- Load plate of a six-legged motion platform: 20 kg, centred, on a clear flat area at least 280 mm across. The platform tilts by up to 20°. The legs lift the plate too, so weight counts.
- Datum: centre of the underside.
- Six flanges below, in pairs at −90°, 30° and 150°, 187 out and 30 to each side. Each is 46 square, with M6 threads 7 deep on a 30 square, a pilot Ø23.9 × 5, and a stud end that reaches 6 into the plate.
- Each flange has a Ø3 pin, 4 proud and 17.5 from its centre, at 82° from the pair's radius toward its own side. The bolt square is turned with it.
- A tilt sensor hangs under the centre on two M3 screws 30 apart; its foot is 39 long.
- Each leg pushes with up to 1005 N and pulls with 844 N.
- Five a year, indoors.

Stiff seats for the flanges and little weight between them: that suits a 6061-T6 disc, Ø460 × 15, pocketed from below. It is routed and drilled from a laser-cut blank.

The ring pocket runs from Ø56 to Ø310 and is 10 deep. It takes off 2 kg and ends about 7 short of the flanges, which keep the full 15 behind them. The remaining 5 web sags only about 0.1 under 20 kg if its rim is taken as clamped. The Ø56 pad in the middle carries the tilt sensor, with M3 holes 8 deep.

The bolts come from above through Ø6.6 holes into the flanges' threads. Their large washers stay outside Ø323, so the load area is clear. The pilot holes are Ø24 and 8 deep: 5 for the pilot, and room for the stud end at 6. They stay blind, so the top face isn't broken there. A Ø3.2 × 5 hole takes each pin.

At 20° of tilt a loose load needs a friction of 0.36 just to stay put, and more when the legs jerk, so it could slide off. The disc therefore has three M6 threads through the full 15, on Ø340 at −30°, 90° and 210°, for clamps; they lie between the pairs of flanges and outside the load area. The clamps' screws are tightened to 2 N m only. A clamp with its screw midway then presses with about 0.8 kN, and the three hold some 500 N at a friction of 0.2, where 20 kg at 20° pulls with 67 N. The usual 10 N m of an M6 would press five times as hard and could bend the 5 web under the load.

CAD program (OpenSCAD, mm):

```openscad
// Top disc.

$fn = 96;

top_d = 460;
disc_t = 15;
disc_edge = 0.5;
// ring pocket under the top
top_pocket_d = 310;
top_pocket_depth = 10;
top_pad_d = 56;
pair_angles = [-90, 30, 150];  // of the pairs of flanges under this disc
// flanges under this disc: out from the centre, to each side, turned toward the leg
up_r = 187;
up_half = 30;
up_turn = 8;
bolt_square = 30;
pilot_d = 24;
pilot_depth = 8;
pin_x = 17.5;
pin_hole = 3.2;
pin_depth = 5;
m6_clear = 6.6;
tilt_ears = 30;
tilt_tap = 8;
// M6 threads for the load's clamps, in the thick rim between the pairs of flanges
load_r = 170;
load_tap = 6;

eps = 0.01;
round_fn = 360;  // for the disc and its pocket


module blank() {
    r = top_d / 2;
    rotate_extrude($fn = round_fn)
        polygon([
            [0, 0], [r - disc_edge, 0], [r, disc_edge],
            [r, disc_t - disc_edge], [r - disc_edge, disc_t], [0, disc_t]
        ]);
}

module ring_pocket() {
    translate([0, 0, -eps])
        linear_extrude(top_pocket_depth + eps)
            difference() {
                circle(d = top_pocket_d, $fn = round_fn);
                circle(d = top_pad_d, $fn = round_fn);
            }
}

// hole up from the underside
module hole(d, depth) {
    translate([0, 0, -eps])
        cylinder(d = d, h = depth + eps);
}

module through_hole(d) {
    hole(d, disc_t + eps);
}

module pilot() {
    r = pilot_d / 2;
    rotate_extrude()
        polygon([
            [0, -eps], [r + disc_edge + eps, -eps], [r, disc_edge],
            [r, pilot_depth], [0, pilot_depth]
        ]);
}

module flange_holes() {
    pilot();
    translate([pin_x, 0, 0])
        hole(pin_hole, pin_depth);
    for (x = [-1, 1], y = [-1, 1])
        translate([x * bolt_square / 2, y * bolt_square / 2, 0])
            through_hole(m6_clear);
}

difference() {
    blank();
    ring_pocket();

    for (a = pair_angles, s = [-1, 1])
        rotate(a)
            translate([up_r, s * up_half, 0])
                rotate(s * (90 - up_turn))
                    flange_holes();

    for (s = [-1, 1])
        translate([s * tilt_ears / 2, 0, 0])
            hole(3, tilt_tap);

    for (a = pair_angles)
        rotate(a + 60)
            translate([load_r, 0, 0])
                through_hole(load_tap);
}
```
